The pod holds a quadcopter's camera, looking forward and 20 degrees up, without play. It sits on a flat seat; datum is the seat's centre, nose toward -y. M2 threads lie under the seat at x = ±14.14 mm and y = -14.14 mm. At y = +14.14 mm a screw head 3.5 mm across and 0.6 mm high stands up from it. Propeller discs 48.3 mm across turn below the seat, centred at x and y of ±25.46 mm.

The lens barrel is 11.4 mm across. Fixed behind it, 16.8 mm from its front, is an upright transmitter board 18.4 mm wide, 14 mm tall and 1 mm thick, with an aerial rising from its top. The board's lower edge lies 4.2 mm below the lens's axis. A 15 x 9 x 2.6 mm receiver goes in too, and five thin wires come up from below. All this weighs 4.8 g and pulls 0.6 N in a wall knock. Our printers run rigid filament only. Make 300 a year.

Rigid filament can't squeeze a lens the way a rubbery print would, so the grip is built from small features. The snout's bore is 11.7 mm, and six ribs narrow it to 11.3 mm, so each crushes about 0.05 mm against the barrel. Two ledges seat the transmitter board's lower corners. Two hooks with 30 degree faces catch its side edges, wedging it forward and centring it.

The hood is 21 mm wide with 1.1 mm walls and is open behind, so camera and receiver slide in from the back and the aerial stands free. The base is 1.8 mm thick, a diamond with hollow sides that stays outside the propeller discs. Three of its ears are counterbored for screws. The rear ear lies under the hood's overhang, out of a screwdriver's reach, so it has a plain 3.7 mm hole that drops over the screw head. A 9 x 6 mm window passes the wires.

It is PETG, printed on its base in 0.12 mm layers, and the supports come out through the back.

CAD program (CadQuery, mm):

```python
"""Pod. A diamond base and a hood, open behind, whose snout grips the lens. Heights count from the ground under the quadcopter: the seat is at z = 36.5."""

from math import cos, dist, radians, sqrt, tan
import cadquery as cq

MOTOR_R = 36  # centre to each motor
HALF_PITCH = MOTOR_R / sqrt(2)
STACK = 20  # standard 20 x 20 M2 pattern, turned 45 degrees
STACK_R = STACK / sqrt(2)
OPEN_POSTS, REAR_POST = [(STACK_R, 0), (-STACK_R, 0), (0, -STACK_R)], (0, STACK_R)
M2_CLEAR = 2.2
HEAD_D = 3.5
HEAD_H = 0.6
FOOT_H = 16
FRAME_T = 1.9
DECK = FOOT_H + FRAME_T
SPACER_H = 3
BOARD_T = 1
BOARD_GAP = 3.7
ESC_Z = DECK + SPACER_H
FC_Z = ESC_Z + BOARD_T + BOARD_GAP
GROMMET_TOP = 1.3
STANDOFF_H = 8
DUCT_Z = FC_Z + BOARD_T + GROMMET_TOP
DUCT_FLANGE = 0.6  # thickness of the seat, above the M2 threads
DUCT_H = STANDOFF_H + DUCT_FLANGE
POD_Z, POD_T, EAR_R = DUCT_Z + DUCT_H, 1.8, 3.3
POD_TOP = POD_Z + POD_T
TILT, HOOD_FRONT, HOOD_W, HOOD_D, HOOD_H, HOOD_WALL, HOOD_ROUND, HOOD_EDGE = 20, -7, 21, 14, 25, 1.1, 3, 2
HOOD_HEEL, HOOD_KNEE = 5, 11
LENS_AT, LENS_D, LENS_PLAY, BOSS_H, BOSS_TOP_R, BOSS_FOOT_R = 15, 11.4, 0.3, 3, 7.2, 9.2
RIBS, RIB_R, RIB_GRIP = 6, 0.5, 0.1
HOOK_AT, HOOK_W, HOOK_REACH, HOOK_RAMP, HOOK_SLOPE, HOOK_GRIP = 14.5, 5, 0.75, 1.6, 30, 0.04
LEDGE_REACH, LEDGE_T, LEDGE_STOP, LEDGE_LEAD = 1.4, 1.5, 1.6, 0.5
WINDOW_AT, WINDOW_W, WINDOW_L = 6, 9, 6  # wire opening in the floor
HOOD = cq.Location((0, HOOD_FRONT, POD_TOP), (1, 0, 0), -TILT)
VTX_W, VTX_H, VTX_T, VTX_TOP = 18.4, 14, 1, HOOD_H - 0.2


def eared_diamond(ear, height):
    """Four hollow sides that run tangent into round ears about the stack's holes."""
    span = dist((STACK_R, 0), (HALF_PITCH, HALF_PITCH))
    reach = STACK_R + (HALF_PITCH - STACK_R) * ear / span
    half = HALF_PITCH * ear / span
    waist = (MOTOR_R - (span - ear)) / sqrt(2)
    outline = cq.Workplane(origin=(0, 0, POD_Z)).moveTo(reach, -half)
    for c, s in ((1, 0), (0, 1), (-1, 0), (0, -1)):
        turn = lambda x, y: (x * c - y * s, x * s + y * c)
        outline = (
            outline
            .threePointArc(turn(STACK_R + ear, 0), turn(reach, half))
            .threePointArc(turn(waist, waist), turn(half, reach))
        )
    return outline.close().extrude(height)


def on_hood(x, depth, height):
    return cq.Vector((HOOD * cq.Location((x, depth, height))).toTuple()[0])


def hood_block(inset, back):
    """The hood's body, smaller by inset, and longer behind by back."""
    side = lambda depth, height: (on_hood(0, depth, height).y, on_hood(0, depth, height).z)
    front, top = HOOD_FRONT + inset / cos(radians(TILT)), HOOD_H - inset
    return (
        cq.Workplane("YZ")
        .polyline([(front, POD_TOP), (HOOD_HEEL + back, POD_TOP), side(HOOD_D + back, HOOD_KNEE), side(HOOD_D + back, top), side(inset, top)])
        .close()
        .extrude(HOOD_W / 2 - inset, both=True)
        .edges(">Z").fillet(HOOD_ROUND + 1 - inset)
        # the round runs on from the front edges over the top
        .faces("<X or >X").edges("<Y").fillet(HOOD_ROUND - inset)
    )


CAMERA = HOOD * cq.Location((0, 0, LENS_AT), (1, 0, 0), -90)

base, hood, room = eared_diamond(EAR_R, POD_T + HOOD_EDGE), hood_block(0, 0), hood_block(HOOD_WALL, 3)
snout = cq.Plane(
    origin=on_hood(0, 0, LENS_AT),
    xDir=on_hood(0, -1, LENS_AT) - on_hood(0, 0, LENS_AT),
    normal=on_hood(0, 0, 1) - on_hood(0, 0, 0),
)
bore = (LENS_D + LENS_PLAY) / 2

pod = (
    cq.Workplane(origin=(0, 0, POD_Z))
    .circle(2 * STACK_R)
    .extrude(POD_T)
    .union(hood)
    .edges()
    .filter(lambda e: abs(e.Center().z - POD_TOP) < 0.01 and e.Center().y < HOOD_HEEL - 1 and e.Length() < HOOD_W)
    .fillet(HOOD_EDGE)
)
around = cq.Workplane(origin=(0, 0, POD_Z)).circle(3 * STACK_R).extrude(POD_T + HOOD_EDGE).cut(base)
pod = pod.cut(around)

outline = (
    cq.Workplane()
    .moveTo(0, BOSS_FOOT_R)
    .lineTo(-HOOD_ROUND, BOSS_FOOT_R + 0.4)
    .lineTo(-HOOD_ROUND, 0)
    .lineTo(BOSS_H, 0)
    .lineTo(BOSS_H, BOSS_TOP_R)
    .radiusArc((0, BOSS_FOOT_R), 2 * BOSS_H)
    .close()
)
profile = (
    cq.Sketch()
    .face(outline.val())
    .vertices(cq.selectors.NearestToPointSelector((BOSS_H, BOSS_TOP_R, 0)))
    .fillet(0.8)
)
boss = cq.Workplane(snout).placeSketch(profile).revolve(360, (0, 0, 0), (1, 0, 0))
pod = pod.union(boss).cut(room)

mouth = cq.Workplane(cq.Plane(CAMERA)).workplane(offset=-BOSS_H)
depth = BOSS_H + HOOD_WALL + 0.5
ribs = mouth.polarArray((LENS_D - RIB_GRIP) / 2 + RIB_R, 0, 360, RIBS).circle(RIB_R).extrude(depth)
pod = pod.cut(mouth.circle(bore).extrude(depth).cut(ribs))

# lead-in from behind
lead_in = (
    cq.Workplane(snout)
    .polyline([(-HOOD_WALL - 0.5, 0), (0.7 - HOOD_WALL, 0), (0.7 - HOOD_WALL, bore - 0.3), (-HOOD_WALL - 0.5, bore + 0.9)])
    .close()
    .revolve(360, (0, 0, 0), (1, 0, 0))
)
pod = pod.cut(lead_in)

outside, inside, back, bottom = HOOD_W / 2, HOOD_W / 2 - HOOD_WALL, HOOD_D + VTX_T, VTX_TOP - VTX_H


# the sloping catches wedge the board forward and centre it
def catch(x):
    return (x, back - HOOK_GRIP + (VTX_W / 2 - x) * tan(radians(HOOK_SLOPE)))


tip, end = catch(inside - HOOK_REACH), back + HOOK_RAMP + 0.6
hook = (
    cq.Workplane(cq.Plane(HOOD))
    .workplane(offset=HOOK_AT)
    .polyline([(inside, HOOD_D - 1), (outside, HOOD_D - 1), (outside, end), (inside, end), (tip[0], tip[1] + 0.3), tip, catch(inside)])
    .close()
    .extrude(HOOK_W)
)
pod = pod.union(hook).union(hook.mirror("YZ"))

# a ledge under each lower corner of the board, and a stop in front of it
front, end = HOOD_D - LEDGE_T, back + LEDGE_LEAD
ledge = (
    cq.Workplane(cq.Plane(origin=on_hood(outside, 0, 0), xDir=on_hood(0, 1, 0) - on_hood(0, 0, 0), normal=(1, 0, 0)))
    .polyline([
        (front, bottom - 2 * LEDGE_T), (end, bottom - LEDGE_T), (end, bottom - LEDGE_LEAD), (back, bottom), (HOOD_D, bottom),
        (HOOD_D, bottom + LEDGE_STOP), (front, bottom + LEDGE_STOP),
    ])
    .close()
    .extrude(-(HOOD_WALL + LEDGE_REACH))
)
pod = pod.union(ledge).union(ledge.mirror("YZ"))

window = (
    cq.Workplane(origin=(0, WINDOW_AT, POD_Z))
    .rect(WINDOW_W, WINDOW_L)
    .extrude(POD_T)
    .edges("|Z").fillet(2)
)
pod = pod.cut(window)

pod = (
    pod.copyWorkplane(cq.Workplane(origin=(0, 0, POD_TOP + HOOD_EDGE)))
    .pushPoints(OPEN_POSTS)
    .cboreHole(M2_CLEAR, HEAD_D + 0.2, HOOD_EDGE + HEAD_H, HOOD_EDGE + POD_T)
)
# the hood overhangs this ear, so it sits over the screw head on the seat
pod = pod.cut(cq.Workplane(origin=(0, 0, POD_Z)).pushPoints([REAR_POST]).circle(HEAD_D / 2 + 0.1).extrude(POD_T))

result = pod
```
